Each wheel of a tracked robot is a polypropylene moulding, screwed to a metal hub. Screw heads straight on the plastic would sink in, so a part between them must spread the clamp.

Axial sizes run outward from the outer face of the wheel's web.

- The web is 4 mm thick. The seat round it is a recess of 54.8 mm diameter.
- Eight M4 x 16 cap screws lie on a 43 mm circle, with the undersides of their heads at 2 mm. The heads are 4 mm high and must not stand out.
- The hub's pilot, 34 mm in diameter, comes through the web and ends at 3 mm. The part must not clamp on it.
- At the two driven wheels, an end washer with a 21 mm neck sits on the pilot, and its 28 mm head begins at 6.3 mm. At the other two the washer is 20.5 mm throughout.
- The joint passes 24 Nm, reversing.
- Mud and hosing. 160 a year.

The clamp must all reach the plastic, so the ring is recessed over the hub's pilot. The recess is 34.2 mm wide and 3.4 mm deep, which leaves 0.4 mm to the pilot's end.

Outside it measures 54 mm and fills the wheel's seat. To pass 24 Nm by friction on one face at 0.2, the screws must press with 24 / 0.0215 / 0.2 = 5,580 N. Spread over about 1,160 mm² that is 4.8 MPa, which polypropylene bears.

The ring is 6 mm thick: 2 mm under the screw heads and 4 mm to sink them flush. A lip closes in to 22 mm over the pilot, clear of the washer's neck, and ends 0.3 mm short of its head.

It is turned from aluminium 6061-T6. The screw holes are drilled and counterbored on the mill, and tumbling breaks the outer edges.

The model, in FreeCAD:

```python
"""Hub cap."""

import math
import FreeCAD as App
import Part
from FreeCAD import Vector

HUB_D, HUB_PILOT_D, HUB_CIRCLE_D = 54, 34, 43
CLEARANCE = {3: 3.4, 4: 4.5, 5: 5.5, 6: 6.6}
CAP_HEAD = {3: 5.5, 4: 7, 5: 8.5, 6: 10}


def polar(r, angle, centre=(0, 0)):
    return centre[0] + r * math.cos(math.radians(angle)), centre[1] + r * math.sin(math.radians(angle))


def on_top(z, points):
    return [Vector(x, y, z) for x, y in points]


def ring(d, count, start=0):
    return [polar(d / 2, start + 360 * k / count) for k in range(count)]


WHEEL_SCREWS = on_top(2, ring(HUB_CIRCLE_D, 8))


def bore(shape, places, d, depth):
    """Holes from each place down its z."""
    return shape.cut([Part.makeCylinder(d / 2, depth, place, Vector(0, 0, -1)) for place in places])


def clearance(shape, places, d, length, sink=0):
    """Clearance holes, counterbored where the head asks for it."""
    shape = bore(shape, places, CLEARANCE[d], length)
    if sink:
        shape = bore(shape, moved_up(places, sink), CAP_HEAD[d] + 1, sink)
    return shape


def moved_up(places, by):
    return [place + Vector(0, 0, by) for place in places]


def half_section(*corners):
    """The half section of a round piece from (diameter, z); a third number chamfers that corner."""
    points = [Vector(d / 2, 0, z) for d, z, *_ in corners]
    cut = []
    for k, (_, _, *size) in enumerate(corners):
        ends = (points[k - 1], points[(k + 1) % len(points)])
        cut += [points[k] + (end - points[k]).normalize() * size[0] for end in ends] if size else [points[k]]
    return Part.Face(Part.makePolygon(cut + [cut[0]]))


section = half_section((HUB_PILOT_D + 0.2, 0, 0.3), (HUB_D, 0, 0.3), (HUB_D, 6, 0.5), (22, 6, 0.3), (22, 3.4), (HUB_PILOT_D + 0.2, 3.4))
piece = section.revolve(Vector(0, 0, 0), Vector(0, 0, 1), 360)
piece = clearance(piece, WHEEL_SCREWS, 4, 16, sink=4)

result = piece.removeSplitter()
Part.show(result)
```
